- Purpose: two legs a side hold up a small seat, on which a trolley's hinged platform comes to rest when it closes.
- Datum: distances from the trolley's centre plane; heights from the track's ground line.
- Seat: a stainless steel plate with its underside 135 high, from 168 to 194 out. The platform presses on it at 183.
- Foot: the flat inner side of a stainless steel track beam, 206 out, from 28 to 68 high.
- In the way: a guard wall at 204.5 out, from 53.5 high upward.
- Load: normally little. If the end switch fails, the actuator pulls down until its current trips at 19 A. At its rated 12 A that is 0.85 kN a leg, at the trip about 1.35 kN.
- Outdoor use, 2,400 a year.

The seat lies inboard of the beam and above the foot of the guard, so the leg must pass under the guard's edge and then rise. I make it a flat plate standing across the trolley, 4 mm thick. The load then bends it in its own plane, where it is stiff.

The foot meets the beam from 32 to 48 high, below the guard. From there the plate slants inward and goes up 26 mm wide, the width of the seat. Its slanted edge passes about 3 mm from the guard's lower corner.

The weakest section is at the weld, 16 × 4 mm. With the end switch failed, 1,350 N × 23 mm / 171 mm³ gives 182 MPa. Stainless steel 304 yields at about 205, so the leg springs back after that fault. In 3 mm plate, like the seat's, 1,350 N × 23 mm / 128 mm³ gives 243 MPa: 38 MPa over, and the leg could stay slightly bent.

The outline is laser-cut, and the leg is welded to beam and seat.

CAD program (CadQuery, mm):

```python
"""Rest leg. X is the distance from the centre plane. Two legs and a top are welded, where one strap would hit the press brake"""

import cadquery as cq

TRACK_Y = 231
BEAM_W = 50
Y_IN = TRACK_Y - BEAM_W / 2
REST_Y = (168, 194)
REST_KNEE = 60
REST_FOOT = (32, 48)
PAD_T = 4
FRAME_Z = 142
BRACKET_T = 3  # thickness of the seat
REST_LEG_T = 4  # 3 would yield at the weld if the end switch fails
REST_TOP = FRAME_Z - PAD_T - BRACKET_T

(near, far), (low, high) = REST_Y, REST_FOOT
result = (
    cq.Workplane("XY")
    .polyline([
        (near, REST_TOP),
        (near, REST_KNEE),
        (near + REST_KNEE - low, low),
        (Y_IN, low),
        (Y_IN, high),
        (far, REST_KNEE),
        (far, REST_TOP),
    ])
    .close()
    .extrude(REST_LEG_T)
)
```
